This piece closes a fan-cooled power supply from above. Measure x forward from the case's rear face, y right from its centre as seen from the front, z up from its underside, in mm.

- Top face at z 41, front edge at x 216.
- The tray's 1 mm side walls have outer faces at y ±50.8. Their top notches, 1 deep, lie at x 58.8-74.7 left, 62.3-78.2 right, and on both sides 154.8-170.7 and from 207.8 forward. Their rear edges slope at 45° to x 15, z 41.
- Countersunk M2.5 screws come through each wall at x/z 11/28.5, 36/34, 83/34 and 185.5/34.
- The tray's rear wall ends at z 21.5.
- Two M3 screws go down into the front panel at x 211, y ±36.5; heads flush.
- A fan fills x 187-215, y -14.5 to 25.5, up to z 40.5.
- Behind the fan, its screw heads and washers reach z 39.6 from x 183.8 to 187; other parts inside reach z 39, and y ±45.5 above z 29.
- Up to 3.6 l/s of air leaves at the rear. Slots: 5 wide at most.
- 10,000 a year.

Air must leave above the rear wall, so the back of the cover becomes a 45° slope with 23 slots, 2.2 × 13.5 mm at 4 mm pitch. They open 670 mm²; even if all 3.6 l/s went this way, it would leave at 5.4 m/s. A short lip below the slope ends 0.2 mm above the rear wall.

I stamp it from 1 mm galvanised steel DX51D and fold the skirts in the die; slope and lip follow on a brake. The skirts run 0.1 mm inside the tray's walls. Between them, edge tabs stay flat and rest in the wall notches, which set the height and the place along x.

One millimetre of sheet holds only two turns of an M2.5 thread. Drawn collars in the skirts and the slope's side flanges bring that to 1.9 mm, about four turns. The fan stands higher than the underside of the sheet, so a window 41 mm wide clears it by 0.5 mm a side.

The part in FreeCAD (millimetres):

```python
"""Cover."""

import FreeCAD as App
import Part
from FreeCAD import Vector
from math import radians, sqrt, tan

LENGTH, WIDTH, HEIGHT = 216, 101.6, 41
SHEET, BEND_R, RELIEF, GAP = 1, 1, 1, 0.2
SIDES = NEAR, FAR = -1, 1
INSIDE = WIDTH / 2 - SHEET
BEND = BEND_R + SHEET
NEST_PLAY = 0.1  # a side, between the walls and the flanges of cover and panel
NESTED = INSIDE - NEST_PLAY
SLOPE, REAR_WALL = 15, 21.5
SLOPE_LENGTH = SLOPE * sqrt(2)
COVER_TABS = {NEAR: [(59, 74.5), (155, 170.5), (208, LENGTH)], FAR: [(62.5, 78), (155, 170.5), (208, LENGTH)]}
SKIRT_START, SKIRT = 16.8, 11.5  # depth of the cover's skirts
SLOPE_TAB = [(2.5, BEND), (8, 9.5), (13, 9.5), (17, BEND)]  # tapered to clear the brake's punch
VENTS, VENT_PITCH, VENT_W, VENT_L, VENT_R = 23, 4, 2.2, 13.5, 0.8
HEAD_ANGLE = 120
COUNTERSINKS = {3: (6, 3.5)}  # mouth, hole
COLLAR_H = 0.9
FRONT_SCREW_X = LENGTH - 5
TOP_SCREW_Y = 36.5
SKIRT_SCREW_X, SKIRT_SCREW_Z, SLOPE_SCREW = (36, 83, 185.5), 34, (11, 28.5)
FAN = 40
FAN_L = 28
FAN_Y = 5.5
FAN_PLAY = 0.5
FAN_X, FAN_WINDOW = LENGTH - SHEET - FAN_L, FAN + 2 * FAN_PLAY

COVER_SCREWS = [SLOPE_SCREW] + [(x, SKIRT_SCREW_Z) for x in SKIRT_SCREW_X]
TOP_SCREWS = [(FRONT_SCREW_X, side * TOP_SCREW_Y) for side in SIDES]


def edge(origin, out, into):
    """The mould line of a bend: y points out over the edge, z into the metal."""
    return App.Placement(origin, App.Rotation(out.cross(into), out, into, "ZXY"))


def setback(angle):
    return BEND * tan(radians(angle / 2))


def plate(plane, outline):
    """A flat piece of sheet on a plane."""
    points = [Vector(x, y, 0) for x, y in outline]
    solid = Part.Face(Part.makePolygon(points + points[:1])).extrude(Vector(0, 0, SHEET))
    solid.Placement = plane
    return solid


def fold(body, line, outline, angle=90):
    """An edge flange with its bend and reliefs. The outline (along, height) starts and ends on the bend. Gives the body and the flange's plane."""
    start, end = sorted((outline[0][0], outline[-1][0]))
    back = setback(angle)
    notch = -back - SHEET / 2
    room = plate(
        line,
        [
            (start - RELIEF, notch),
            (start, notch),
            (start, -back),
            (end, -back),
            (end, notch),
            (end + RELIEF, notch),
            (end + RELIEF, BEND),
            (start - RELIEF, BEND),
        ],
    )
    section = Part.makePolygon(
        [
            Vector(start, -back, 0),
            Vector(end, -back, 0),
            Vector(end, -back, SHEET),
            Vector(start, -back, SHEET),
            Vector(start, -back, 0),
        ]
    )
    bend = Part.Face(section).revolve(Vector(0, -back, BEND), Vector(1, 0, 0), angle)
    bend.Placement = line
    plane = line.multiply(App.Placement(Vector(0, 0, 0), App.Rotation(Vector(1, 0, 0), angle)))
    flange = plate(plane, outline)
    return body.cut(room).fuse(bend).fuse(flange), plane


def tab(start, end, height, root=BEND):
    return [(start, root), (start, height), (end, height), (end, root)]


def collar(body, places, d):
    """A drawn and tapped collar in the sheet that lies behind the case's skin."""
    depth = SHEET + COLLAR_H
    for side in SIDES:
        for x, z in places:
            spot, inward = Vector(x, side * NESTED, z), Vector(0, -side, 0)
            body = body.fuse(Part.makeCylinder((d + SHEET) / 2, depth, spot, inward))
            body = body.cut(Part.makeCylinder(d / 2, depth, spot, inward))
    return body


back, neck = setback(45), NESTED - BEND - SHEET / 2
cover = Part.makeBox(LENGTH - SLOPE - back, WIDTH, SHEET, Vector(SLOPE + back, -WIDTH / 2, HEIGHT - SHEET))
cover = cover.cut(
    Part.makeBox(
        LENGTH - FAN_X + FAN_PLAY,
        FAN_WINDOW,
        SHEET,
        Vector(FAN_X - FAN_PLAY, FAN_Y - FAN_WINDOW / 2, HEIGHT - SHEET),
    )
)

for side in SIDES:
    starts = [SKIRT_START] + [stop + RELIEF for _, stop in COVER_TABS[side]]
    for start, (stop, _) in zip(starts, COVER_TABS[side]):
        line = edge(Vector(0, side * NESTED, HEIGHT), Vector(0, side, 0), Vector(0, 0, -1))
        cover, _ = fold(cover, line, tab(-side * start, -side * (stop - RELIEF), SKIRT))

half = [(neck, back), (neck, SLOPE_TAB[0][0]), (NESTED, SLOPE_TAB[0][0]), (NESTED, SLOPE_LENGTH)]
cover, slope = fold(
    cover,
    edge(Vector(SLOPE, 0, HEIGHT), Vector(-1, 0, 0), Vector(0, 0, -1)),
    half + [(-y, v) for y, v in half[::-1]],
    45,
)
inward = slope.Rotation.multVec(Vector(0, 0, 1))
for side in SIDES:
    line = edge(slope.multVec(Vector(side * NESTED, 0, 0)), slope.Rotation.multVec(Vector(side, 0, 0)), inward)
    cover, _ = fold(cover, line, [(-side * v, depth) for v, depth in SLOPE_TAB])

lip = HEIGHT - SLOPE - REAR_WALL - GAP
line = edge(slope.multVec(Vector(0, SLOPE_LENGTH, 0)), slope.Rotation.multVec(Vector(0, 1, 0)), inward)
cover, _ = fold(cover, line, tab(-NESTED, NESTED, lip, back), 45)

vent = Part.makeBox(VENT_W, VENT_L, SHEET, Vector(-VENT_W / 2, (SLOPE_LENGTH - VENT_L) / 2, 0))
vent = vent.makeFillet(VENT_R, [e for e in vent.Edges if abs(e.tangentAt(e.FirstParameter).z) > 0.5])
vents = Part.makeCompound(
    [vent.translated(Vector((i - (VENTS - 1) / 2) * VENT_PITCH, 0, 0)) for i in range(VENTS)]
)
vents.Placement = slope
cover = cover.cut(vents)

mouth, hole = COUNTERSINKS[3]
down = Vector(0, 0, -1)
for x, y in TOP_SCREWS:
    spot = Vector(x, y, HEIGHT)
    cover = cover.cut(Part.makeCylinder(hole / 2, SHEET, spot, down))
    cover = cover.cut(Part.makeCone(mouth / 2, 0, mouth / 2 / tan(radians(HEAD_ANGLE / 2)), spot, down))
cover = collar(cover, COVER_SCREWS, 2.5)

result = cover.removeSplitter()
Part.show(result)
```
